On each side of a sewer crawler, a sliding shoe takes up slack in the drive chain, and this part carries the shoe. Take the middle of the drive body's flat underside as datum, x sideways and y lengthwise. The body ends at x = 55 and has M5 threads at x = 49, y = 76 and 96. The shoe is 30 mm wide, from x = 70 to 100, slides along y on a level with the underside, and is locked by a 6 mm knob at x = 85, y = 100. It has five holes for the knob, 8 mm apart; its tail lies at y = 60 in the first and at y = 92 in the last. The chain runs at x = 57 and pushes the shoe back along y with up to 420 N. Stay short of y = 140, beyond which the chain passes. Sewage splashes it. Eighty a year.

The chain pushes 28 mm to one side of the knob, so the shoe wants to turn with 420 × 0.028 = 12 N·m. One knob can't stop that. Two fences, 6 mm wide and 4 high, guide the shoe with 0.15 mm of play a side. At its last hole only 28 mm of the shoe still lies between them, so they take the moment as a pair of roughly 630 N.

Shelf and fences are milled in one piece from 6061-T6 plate. The base is 10 mm thick, which gives room for 10 mm of M6 thread for the knob.

It laps 15 mm under the body and is held from below by two M5 screws. Their line is only 8 mm from the chain's, so each screw sees less than 300 N. The rear edge stops at y = 120, 20 mm short of the limit.

CAD program (CadQuery, mm):

```python
"""Shelf. Its two fences guide the chain shoe. x and y count from the datum; z = 0 is the shelf's own underside, and the body's underside lies at z = 10."""

import cadquery as cq

CLEAR = {2: 2.4, 2.5: 2.9, 3: 3.4, 4: 4.5, 5: 5.5, 6: 6.6, 8: 9}
SHELF_T = 10
SHELF_HOLES = [(49, 76), (49, 96)]
KNOB = (85, 100)
SHELF_Y = (66, 120)
SHOE_X = (70, 100)
FENCE = (6, 4)

(front, back), (wide, high) = SHELF_Y, FENCE

shelf = (
    cq.Workplane("XY", origin=(40, front, 0))
    .box(122 - 40, back - front, SHELF_T, centered=False)
    .edges("|Z")
    .fillet(4)
)
fences = (
    cq.Workplane("XY", origin=(0, 0, SHELF_T))
    .pushPoints([(x + s * (0.15 + wide / 2), (front + back) / 2) for x, s in zip(SHOE_X, (-1, 1))])
    .rect(wide, back - front)
    .extrude(high)
)

result = (
    shelf.union(fences)
    .faces(">Z")
    .workplane(origin=(0, 0, 0))
    .pushPoints(SHELF_HOLES)
    .hole(CLEAR[5])
    .faces(">Z")
    .workplane(origin=(0, 0, 0))
    .pushPoints([KNOB])
    .hole(6)  # M6
)
```
